We need the thumb cap for a hand pipette's plunger, which is pressed hundreds of times a day. It sits on a stem. Measure everything down from the stem's top face, with the plunger at rest.

The top face is a ring, 10.6 to 13.2 mm across. The stem's head widens from there to a sharp edge, 14.6 mm across, at 7.8 mm. Below the edge the stem is 11.2 mm. A rod end inside it stays 0.8 mm below the top face.

The full press is 11.96 mm. It takes the cap into a 19.9 mm well in the handle, whose rim lies at 19.6 mm. A fixed tube in the well has its top at 22.3 mm.

A heavy-handed user pushes with 35 N. Service staff must be able to pull the cap off by hand. It is wiped with 70% ethanol and autoclaved at 121 °C. Volume is 20,000 a year.

The cap must carry the thumb, stay on, and still come off by hand. PP suits this: it bends without cracking and stands steam and ethanol. At 20,000 a year it is injection moulded.

It is 20 mm across and 12 mm high. A straight skirt of that width would hit the well's rim, so the foot narrows to 16.6 mm. At full press it stops 0.5 mm above the fixed tube.

The 2.2 mm thick crown rests on the stem's ring. That is π(6.6² - 5.3²) = 49 mm², so 35 N gives 0.7 MPa.

Two lugs reach 0.3 mm under the stem's edge. The mouth's wall is only 0.8 mm, so it springs oval as the lugs' ramps, 20° from the axis, ride over the edge. The same spring lets the cap strip off its mould core, with no side action. The 40 flutes are 0.35 mm deep and open upward, so they too release straight from the mould.

The model, in FreeCAD:

```python
"""Button cap. Z points up from its mouth; the stem's top face lies at Z = 9.8.
Sizes named _H are heights above the handle's lower end."""

import math
import FreeCAD as App
import Part
from FreeCAD import Vector

ROD_SHOULDER_H = 140
WASHER_T = 0.5
CAP_H = 138.5
CAP_R = 10
CAP_FOOT_R = 8.3
CAP_L = 12
CAP_SKIRT = 4.8
CAP_BAND = 3.6
FLUTES = 40
CAP_T, CAP_BORE_R, LUGS, LUG_ARC, LUG_GRIP, LUG_SLOPE = 2.2, 7.5, 2, 24, 0.3, math.tan(math.radians(20))
STEM_HEAD_R = 7.3
STEM_TOP_R = 6.6
STEM_FLOOR_H = ROD_SHOULDER_H + WASHER_T
ORIGIN, AXIS = Vector(0, 0, 0), Vector(0, 0, 1)


def outward_arc(start, end, radius):
    """An arc in the XZ plane that bulges to the right of the way from start to end."""
    chord = end - start
    half = chord.Length / 2
    sagitta = radius - math.sqrt(radius**2 - half**2)
    outward = Vector(chord.z, 0, -chord.x).normalize()
    return Part.Arc(start, (start + end) * 0.5 + outward * sagitta, end).toShape()


catch, ceiling = STEM_FLOOR_H - CAP_H, CAP_L - CAP_T
top = Vector(0, 0, CAP_L)
band_top, crown = Vector(CAP_R - 0.05, 0, CAP_SKIRT + CAP_BAND), Vector(CAP_R - 4, 0, CAP_L - 0.2)
# The crown's arc is level at the axis
drop = top.z - crown.z
crown_radius = (crown.x**2 + drop**2) / (2 * drop)

sides = Part.makePolygon([
    top,
    Vector(0, 0, ceiling),
    Vector(STEM_TOP_R + 0.03, 0, ceiling),
    Vector(CAP_BORE_R - 0.08, 0, ceiling - 1),
    Vector(CAP_BORE_R, 0, 0),
    Vector(CAP_FOOT_R, 0, 0),
    Vector(CAP_R, 0, CAP_SKIRT),
    band_top,
])
section = Part.Wire(sides.Edges + [outward_arc(band_top, crown, 4.6), outward_arc(crown, top, crown_radius)])
part = Part.Face(section).revolve(ORIGIN, AXIS, 360)

flute = Part.makeCone(0.55, 0.62, CAP_L - CAP_SKIRT, Vector(CAP_R + 0.2, 0, CAP_SKIRT + 0.4))
part = part.cut([flute.rotated(ORIGIN, AXIS, i * 360 / FLUTES) for i in range(FLUTES)])

# Two lugs catch under the stem's head; the thin mouth springs oval on their ramps, so the cap pulls off by hand
crest_r, crest, root_r = STEM_HEAD_R - LUG_GRIP, catch - LUG_GRIP / LUG_SLOPE, CAP_BORE_R + 0.05
ramp_top = Vector(root_r, 0, crest + (root_r - crest_r) / LUG_SLOPE)
ramps = Part.makePolygon([
    ramp_top,
    Vector(crest_r, 0, crest),
    Vector(crest_r, 0, crest - 0.25),
    Vector(root_r, 0, 0.1),
    ramp_top,
])
lug = Part.Face(ramps).revolve(ORIGIN, AXIS, LUG_ARC)
part = part.fuse([lug.rotated(ORIGIN, AXIS, i * 360 / LUGS) for i in range(LUGS)])

result = part.removeSplitter()
Part.show(result)
```
